The middle bone of a prosthetic finger, thirty a year, hinges on the first bone and carries the fingertip on a second pivot 30 mm further along. Measured from the first pivot, a link that bends the finger acts on a pin 10.5 mm away, 29° toward the palm side, with up to 200 N when the fingertip presses with 30 N; all three pins are 2.5 mm thick and 16 long. Between its sides this bone must make room for the first bone's tongue, the fingertip's tongue and two links, which together reach 5.1 mm to each side of the middle and fold toward the palm, and the next finger is 18.5 mm away.

The tongues and links need the middle, so the bone becomes a fork at both ends: two cheeks 3 mm thick, 10.4 mm apart, 16.4 mm wide overall. That leaves about 2 mm to the next finger. A back 2 to 2.8 mm thick ties the cheeks together over the middle 17 mm. It stops short of both pivots and the palm side stays open, so the neighbours can fold in.

I mill it from 7075 bar and ream all three pin holes in line before opening the channel, while the material is still solid. They are 2.48 mm, so the pins press into both cheeks and the moving parts turn on them. The link sits close to one cheek; if that cheek took all 200 N, the pressure would be 200 / (2.5 × 2.8) = 29 MPa, as the pin ends 0.2 mm inside each outer face. The ends are rounded to 7.6 mm about the pivots and the outer edges to 2 mm. A shallow panel is sunk into the back.

The part in CadQuery (millimetres):

```python
"""Finger second phalanx."""

from math import cos, radians, sin
import cadquery as cq

PIVOT_D = 2.5
PIN_PRESS = 0.02
PIVOT_SEAT = PIVOT_D - PIN_PRESS
FINGER_SECOND = 30
FINGER_W = 16.4
FORK_IN = 5.2
FORK_R = 7.6
BONE_PANEL = 8
BONE_RECESS = 0.8
PIN_SECOND = (10.5, -29)


def polar(r, angle):
    return r * cos(radians(angle)), r * sin(radians(angle))


length, r, half = FINGER_SECOND, FORK_R, FINGER_W / 2

bone = (
    cq.Workplane("XY")
    .center(length / 2, 0)
    .slot2D(length + 2 * r, 2 * r)
    .extrude(half, both=True)
    .faces("|Z")
    .edges()
    .fillet(2)
)

gap = (
    cq.Workplane("XY")
    .polyline([
        (-r, -r),
        (length + r, -r),
        (length + r, r),
        (length - 6.4, r),
        (length - 6.4, 4.8),
        (6.4, 4.8),
        (6.4, r),
        (-r, r),
    ])
    .close()
    .extrude(FORK_IN, both=True)
)

panel = (
    cq.Workplane("XY")
    .box(length - 2 * 8.4, r + BONE_RECESS, BONE_PANEL, centered=(True, False, True))
    .edges("|Y")
    .fillet(1.8)
    .translate((length / 2, r - BONE_RECESS, 0))
)

holes = (
    cq.Workplane("XY")
    .pushPoints([(0, 0), (length, 0), polar(*PIN_SECOND)])
    .circle(PIVOT_SEAT / 2)
    .extrude(half, both=True)
)

result = bone.cut(gap).cut(panel).cut(holes)
```
